- Bearing pin on which a mower's deck hangs from a lift crank. A deck hangs on four of them and must come off by undoing one bolt at each.
- Datum: the crank's flat face, 6 mm plate, with an M8 nut fixed behind it.
- The deck's bronze bush has a 15 mm bore and is 9 mm long overall. Its outside is 17 mm, with a 23 mm flange toward the crank.
- An M8 bolt comes from the deck side, through this part and the crank, with about 15 kN of preload.
- Load: 810 N radial if the deck jams at the bottom of its travel. Sideways force on slopes must not pull the bush off.
- Motion: 48° swing, slow, a few dozen times a day.
- Grass juice, grit and water.
- Yearly need: 2,400.

The bolt should clamp hard while the deck still swings freely, so a sleeve takes the clamp and the bush turns on it. It is turned, drilled and parted from C45 bar, with the running surface masked when the rest is zinc plated.

The journal is 14.94 mm in diameter, 0.06 mm under the bush. It is 10 mm long for a 9 mm bush, so tightening the bolt cannot pinch it. The pressure in the bush is low: 810 / (15 × 9) = 6 MPa.

A 22 mm head, 3 mm thick, is wider than the bush's 17 mm body and keeps the deck on when it pushes sideways.

The bore is 8.2 mm for the M8 bolt. With 0.5 mm chamfers the end presses on the crank over 86 mm², so the preload gives 15,000 / 86 = 174 MPa, which both steels carry.

The model, in CadQuery:

```python
"""Hanger journal. z = 0 is under the head; the crank's face is at z = JOURNAL_L."""

import cadquery as cq

LEAD_IN = 0.5
HANGER_BUSH_ID = 15
HANGER_BUSH_L = 9
JOURNAL_D, JOURNAL_L, JOURNAL_BORE, JOURNAL_HEAD_D, JOURNAL_HEAD_H = HANGER_BUSH_ID - 0.06, HANGER_BUSH_L + 1, 8.2, 22, 3

b, r, head = JOURNAL_BORE / 2, JOURNAL_D / 2, JOURNAL_HEAD_D / 2

# Half of the section, as (radius, z)
result = (
    cq.Workplane("XZ")
    .polyline([
        (b, -JOURNAL_HEAD_H), (head, -JOURNAL_HEAD_H), (head, 0), (r, 0),
        (r, JOURNAL_L - LEAD_IN), (r - LEAD_IN, JOURNAL_L),
        (b + LEAD_IN, JOURNAL_L), (b, JOURNAL_L - LEAD_IN),
    ])
    .close()
    .revolve(360, (0, 0, 0), (0, 1, 0))
)
```
